Where a drone's 35 mm arm tube leaves the body, something must keep spray out of the notch in the cover, yet let the cover lift straight off. Distances run from the craft's centre along the arm: the body's clamp ends at 156 mm and its plates at 163.5 mm, and the cover's wall, 1.6 mm thick and leaning 3 degrees, has its outer face at 169 mm at arm height. The notch is 46 mm wide, round above the arm and open below, down to a tray's rim 23.5 mm under the tube's axis; there are no loads but wind and handling, and 1,200 pieces are used a year.

The part seals three things at once: a round tube, an arched notch and a flat rim. Soft EPDM does this by squeeze alone and stands weather and rinsing. Compression moulding forms the changing section in one piece.

Its neck has the notch's shape, made 0.3 mm larger all round, and reaches down to press on the tray's rim. The neck is hollow with a wall of about 2 mm, so it yields when the cover slides down over it. It starts 164 mm from the centre, just clear of the plates. Outside the wall a 58 mm lip overlaps the notch's arch by 6 mm and sheds water.

From the lip the cuff sweeps down to the tube. Only about the last 28 mm grips, where the bore narrows to 34.4 mm on the 35 mm tube; further in, the bore widens to 40 mm, so that the cuff can be pushed along without much drag. The end is 1.2 mm thick and stretches easily.

The model, in FreeCAD:

```python
"""Root cuff. Along z from the back of its lip."""

import math
import FreeCAD as App
import Part
from FreeCAD import Vector

DRAFT = 1.5  # mouldings and die castings
GRIP = 0.6  # by which rubber and foam are made smaller than their tubes
TUBE_D = 35
CUFF_FROM, CUFF_LIP, CUFF_TO = 164, 171.5, 262  # from the craft's centre: the neck's inner end, the back of the lip, and the end on the tube
CUFF_LIP_D, CUFF_WALL, CUFF_SQUEEZE = 58, 2, 0.3  # its neck fills the canopy's notch down to the skirt's rim
NOTCH_W = 46  # notch in the canopy for each arm
SKIRT_TOP = -23.5


def sin(a):
    return math.sin(math.radians(a))


def cos(a):
    return math.cos(math.radians(a))


def tan(a):
    return math.tan(math.radians(a))


def turned(x, y, angle):
    return x * cos(angle) - y * sin(angle), x * sin(angle) + y * cos(angle)


def notch_outline(grow, foot, corner):
    """Round above an arm, and opening toward foot."""
    radius = NOTCH_W / 2 + grow
    shoulder = turned(radius, 0, DRAFT)
    # centre of the rounding between the leaning side and the foot
    y = foot + corner
    x = (radius - corner - y * sin(DRAFT)) / cos(DRAFT)
    side = turned(corner, 0, DRAFT)
    middle = turned(corner, 0, (DRAFT - 90) / 2)

    right = [Vector(*shoulder, 0), Vector(x + side[0], y + side[1], 0), Vector(x + middle[0], y + middle[1], 0), Vector(x, foot, 0)]
    left = [Vector(-p.x, p.y, 0) for p in right]
    return Part.Wire([
        Part.Arc(right[0], Vector(0, radius, 0), left[0]).toShape(),
        Part.LineSegment(left[0], left[1]).toShape(),
        Part.Arc(left[1], left[2], left[3]).toShape(),
        Part.LineSegment(left[3], right[3]).toShape(),
        Part.Arc(right[3], right[2], right[1]).toShape(),
        Part.LineSegment(right[1], right[0]).toShape(),
    ])


CUFF_THROAT_D = NOTCH_W - 2 * CUFF_WALL - 2


def cuff_neck(z, wall=0.0, inset=0.0):
    """The notch's shape; the cuff's x axis points down."""
    inward = wall + inset
    neck = notch_outline(CUFF_SQUEEZE - inward, SKIRT_TOP - CUFF_SQUEEZE + inward, 1 - inset)
    return neck.rotated(Vector(0, 0, 0), Vector(0, 0, 1), 90).translated(Vector(0, 0, z))


def revolved(corners):
    """A turned shape from its corners (radius, z)."""
    points = [Vector(r, 0, z) for r, z in corners]
    face = Part.Face(Part.makePolygon(points + points[:1]))
    return face.revolve(Vector(0, 0, 0), Vector(0, 0, 1), 360)


throat, lip, bore, length = CUFF_THROAT_D / 2, CUFF_LIP_D / 2, (TUBE_D - GRIP) / 2, CUFF_TO - CUFF_LIP

flank = Part.Arc(Vector(bore + 1.2, 0, length), Vector(bore + 3.2, 0, length / 2), Vector(lip - 3.5, 0, 3.5)).toShape()
rim = Part.makePolygon([Vector(r, 0, z) for r, z in [(lip - 3.5, 3.5), (lip - 1, 3), (lip, 2), (lip, 0), (0, 0), (0, length), (bore + 1.2, length)]])
cuff = Part.Face(Part.Wire([flank] + rim.Edges)).revolve(Vector(0, 0, 0), Vector(0, 0, 1), 360)

neck_length = CUFF_LIP - CUFF_FROM
neck = Part.makeLoft([cuff_neck(0), cuff_neck(-neck_length, inset=neck_length * tan(DRAFT / 2))], True, True)
cuff = cuff.fuse(neck).removeSplitter()

hollow = Part.makeLoft([cuff_neck(-neck_length, CUFF_WALL), cuff_neck(-CUFF_WALL, CUFF_WALL, (neck_length - CUFF_WALL) * tan(DRAFT))], True, True)
cuff = cuff.cut(hollow)
cuff = cuff.cut(revolved([(0, -CUFF_WALL), (throat + 0.3, -CUFF_WALL), (throat, 10), (bore + 0.9, length / 2), (bore, length - 20), (bore, length), (0, length)]))

result = cuff.removeSplitter()
Part.show(result)
```
